This part is a servo's output: driven wheel, shaft and sensor drive. It turns endlessly both ways and delivers 1.18 N·m at stall.

Heights in mm from the shoulder under the lower bearing.

- Bearings, 6 x 10 x 2.5: the lower at 0 to 2.5, its bore on a fixed spigot with a 4.4 hole; the upper at 11.9 to 14.4, its outside in the cover.
- Driving pinion: 8 teeth, module 0.6, 25°, shift +0.3; 9.9 away; teeth 0 to 7.6.
- Case wall 8.1 from the axis. Between 7.6 and 11.5 a wheel leaves 3.2 round the axis.
- Angle sensor: hollow rotor at -3.9 to -2.0, D-hole 4 mm with its flat 1.5 from the axis. No play allowed.
- Acetal horn from 14.5 up: spline of 18 teeth, 5.9 over 5.1; screw 2.6 x 8 with its head at 18.1.
- 50,000 a year.

Making wheel, shaft and sensor key in one piece leaves no joint to work loose between the horn's spline and the sensor's key. PPS-GF40 takes the 157 N on a tooth (about 114 MPa at stall, of 190), and moulding forms the spline and key for nothing extra in operations.

The wheel has 25 teeth, 15.8 mm across the tips and 7.3 mm wide. The lower bearing is pressed into its underside, which leaves a 1.6 mm rim under the teeth. A 2.4 mm web joins rim and shaft. From it a 4 mm stem runs down through the spigot with 0.2 mm a side.

The key at its end is 0.2 mm under the D-hole; two crush ribs, 4.09 mm across, press its flat on the rotor's and leave no play. The ribs run on up the stem to the web, still 4.09 mm across, which clears the spigot by over 0.1 mm a side. If they ended with the key, their upper ends would stand 0.1 mm proud of the stem, and the mould, drawn off downward, would shear them to less than the D-hole. The journal is 6.01 mm for a light press in the upper bearing.

The splined end has a 2.2 mm pilot, 9.5 mm deep. Its root section sees about 47 MPa of shear at stall. There is no stop lug, so it can turn endlessly.

The part in build123d (millimetres):

```python
"""Output gear."""

import math
from build123d import *

DRAFT = 0.5
LEAD_IN = 0.3
EDGE = 0.3
INSIDE_R = 0.4
CRUSH_PLAY, CRUSH_PRESS, CRUSH_RIB = 0.2, 0.09, 0.4  # a ribbed fit: its body is this much under the hole, its ribs this much over
STAGES = [(0.3, 8, 39, 0.4, 1.25, 20, 0.16), (0.35, 8, 35, 0.4, 1.25, 20, 0.16), (0.4, 8, 32, 0.3, 1.22, 25, 0.2), (0.6, 8, 25, 0.3, 1.2, 25, 0.15)]
ROOT_ROUND = 0.4
PINION_THINNING = [0.08, 0.08, 0.06, 0.06]  # each pinion's share of the backlash, in modules, which leaves a land on its tips; the wheel takes the rest
WHEEL_ADDENDUM = [1, 0.92, 0.95, 0.95]  # in modules; the shortened tips clear the round roots of the moulded pinions
FLOAT = 0.1
OUTPUT_Z, OUTPUT_FACE, OUTPUT_WEB = 14.1, 7.3, 2.4
BEARING_BORE, BEARING_D, BEARING_WIDTH = 6, 10, 2.5  # ball bearing MR106
OUTER_RING_BORE = 8.8
BEARING_PRESS = 0.01
OUTER_BEARING_Z = 26
STEM_D = 4
NECK_D = 6.08
SPLINE_D = 5.9
SPLINE_ROOT = 5.1
SPLINE_TEETH = 18
SPLINE_Z = 28.6
SHAFT_END = 31.4
HORN_PILOT_D = 2.1
HORN_PILOT_DEPTH = 9.5
KEY_D, KEY_FLAT, KEY_END, KEY_TOP = 4, 1.5, 10.4, 12.8  # the rotor's D-hole, 4 x 3.5, and the output gear's key in it
KEY_CORE_D, KEY_CORE_TOP = 1.7, 20.3
BEYOND = 10  # how far a cut runs out of the piece


def level(z):
    return Plane.XY.offset(z)


def spur(module, teeth, shift, addendum, dedendum, pressure_angle, thinning):
    """An involute spur gear's section with fully rounded roots, and a tooth on +X."""
    alpha, pitch = math.radians(pressure_angle), module * teeth / 2
    base, root, tip = pitch * math.cos(alpha), pitch + module * (shift - dedendum), pitch + module * (shift + addendum)
    involute = lambda angle: math.tan(angle) - angle
    half = lambda r: (math.pi / 2 + 2 * shift * math.tan(alpha) - thinning) / teeth + involute(alpha) - involute(math.acos(min(base / r, 1)))
    polar = lambda r, angle: (r * math.cos(angle), r * math.sin(angle))
    foot, step = max(base, root + ROOT_ROUND * module), 2 * math.pi / teeth
    flank = [[foot + part * (tip - foot) for part in arc] for arc in ((0, 0.12, 0.35), (0.35, 0.65, 1))]
    with BuildSketch(mode=Mode.PRIVATE) as sketch:
        with BuildLine():
            for turn in (k * step for k in range(teeth)):
                for side in (-1, 1):
                    for radii in flank:
                        ThreePointArc([polar(r, turn + side * half(r)) for r in radii])
                ThreePointArc([polar(tip, turn + side * half(tip)) for side in (-1, 0, 1)])
                ThreePointArc(polar(foot, turn + half(foot)), polar(root, turn + step / 2), polar(foot, turn + step - half(foot)))
        make_face()
    return sketch.sketch


def wheel_teeth(stage):
    module, _, teeth, shift, *form, backlash = STAGES[stage]
    return spur(module, teeth, -shift, WHEEL_ADDENDUM[stage], *form, backlash - PINION_THINNING[stage])


def spline(more=0.0):
    """The serrations that join output shaft and horn."""
    flank = ((SPLINE_ROOT, -0.38), (SPLINE_D, -0.13), (SPLINE_D, 0.13), (SPLINE_ROOT, 0.38))
    with BuildSketch(mode=Mode.PRIVATE) as sketch:
        Polygon([Vector(d / 2 + more, 0).rotate(Axis.Z, (k + part) * 360 / SPLINE_TEETH) for k in range(SPLINE_TEETH) for d, part in flank], align=None)
    return sketch.sketch


def d_section(less=0.0):
    """The D-hole of the potentiometer's rotor, or a key that is thinner by less."""
    with BuildSketch(mode=Mode.PRIVATE) as sketch:
        Circle((KEY_D - less) / 2)
        with Locations((KEY_FLAT, 0)):
            Rectangle(KEY_D, KEY_D, align=(Align.MIN, Align.CENTER), mode=Mode.SUBTRACT)
    return sketch.sketch


def crush_ribs(hole_d, angles, mouth, end):
    """Narrow ribs that give in a hole and take up its tolerance; they start in a lead-in at Z = mouth."""
    full = mouth + math.copysign(LEAD_IN, end - mouth)
    with BuildPart(mode=Mode.PRIVATE) as ribs:
        boss([(0, 0)], hole_d + CRUSH_PRESS, full, end)
        boss([(0, 0)], hole_d + CRUSH_PRESS, full, mouth, 30)
        with BuildSketch(level(mouth)):
            with Locations([Rot(0, 0, angle) * Pos(hole_d / 2, 0) for angle in angles]):
                Rectangle(2 * CRUSH_RIB, CRUSH_RIB)
        extrude(amount=end - mouth, mode=Mode.INTERSECT)
    add(ribs.part)


def boss(places, d, start, end, draft=0.0, mode=Mode.ADD):
    """Round bosses along Z, d across at start, that narrow by draft on their way to end."""
    with BuildSketch(level(start), mode=Mode.PRIVATE) as sketch:
        with Locations(places):
            Circle(d / 2)
    extrude(sketch.sketch, amount=end - start, taper=draft, mode=mode)


def bore(places, d, mouth, end, draft=0.0, lead_in=0.0):
    """Cored holes along Z, with a chamfer at the mouth."""
    boss(places, d, mouth, end, draft, Mode.SUBTRACT)
    if lead_in:
        boss(places, d + 2 * lead_in, mouth, mouth + math.copysign(1.5 * lead_in, end - mouth), 45, Mode.SUBTRACT)


def rims(part, z, d):
    """The round edges of one diameter at one height."""
    return [e for e in part.edges().filter_by(GeomType.CIRCLE) if abs(e.arc_center.Z - z) < 0.01 and abs(2 * e.radius - d) < 0.1]


key_end, key_top, neck_end, splined, end = (z - OUTPUT_Z for z in (KEY_END, KEY_TOP, OUTER_BEARING_Z - FLOAT, SPLINE_Z - FLOAT, SHAFT_END))
web = OUTPUT_FACE - OUTPUT_WEB
with BuildPart() as gear:
    extrude(wheel_teeth(3), amount=OUTPUT_FACE)
    # Seat of the inner bearing, with a shoulder for its outer ring; the stem runs on through the spigot
    bore([(0, 0)], BEARING_D - BEARING_PRESS, 0, BEARING_WIDTH, lead_in=0.2)
    bore([(0, 0)], OUTER_RING_BORE, BEARING_WIDTH, web, 6 * DRAFT)
    boss([(0, 0)], STEM_D, web, key_top, DRAFT)
    fillet([edge for edge in gear.edges().filter_by(GeomType.CIRCLE) if abs(edge.arc_center.Z - web) < 0.01], INSIDE_R)
    # Neck, journal and spline
    boss([(0, 0)], NECK_D, OUTPUT_FACE, neck_end, DRAFT)
    fillet(rims(gear, OUTPUT_FACE, NECK_D), EDGE)
    boss([(0, 0)], BEARING_BORE + BEARING_PRESS, neck_end, splined)
    with BuildPart():
        extrude(level(splined) * spline(), amount=end - splined)
        with Locations((0, 0, end)):
            Cone(SPLINE_D / 2 - LEAD_IN + BEYOND, SPLINE_D / 2 - LEAD_IN, BEYOND, align=(Align.CENTER, Align.CENTER, Align.MAX), mode=Mode.INTERSECT)
    bore([(0, 0)], HORN_PILOT_D + FLOAT, end, end - HORN_PILOT_DEPTH, DRAFT, LEAD_IN)
    # Key for the potentiometer: two ribs press its flat on the rotor's, so that the angle is read without play; they run on up the stem to the web, so that the mould draws off without shearing them
    extrude(level(key_top) * d_section(CRUSH_PLAY), amount=key_end - key_top)
    chamfer(gear.edges().group_by(Axis.Z)[0], 0.2)
    crush_ribs(KEY_D, (135, 225), key_end + LEAD_IN, web)
    bore([(0, 0)], KEY_CORE_D, key_end, KEY_CORE_TOP - OUTPUT_Z, DRAFT)

result = gear.part
```
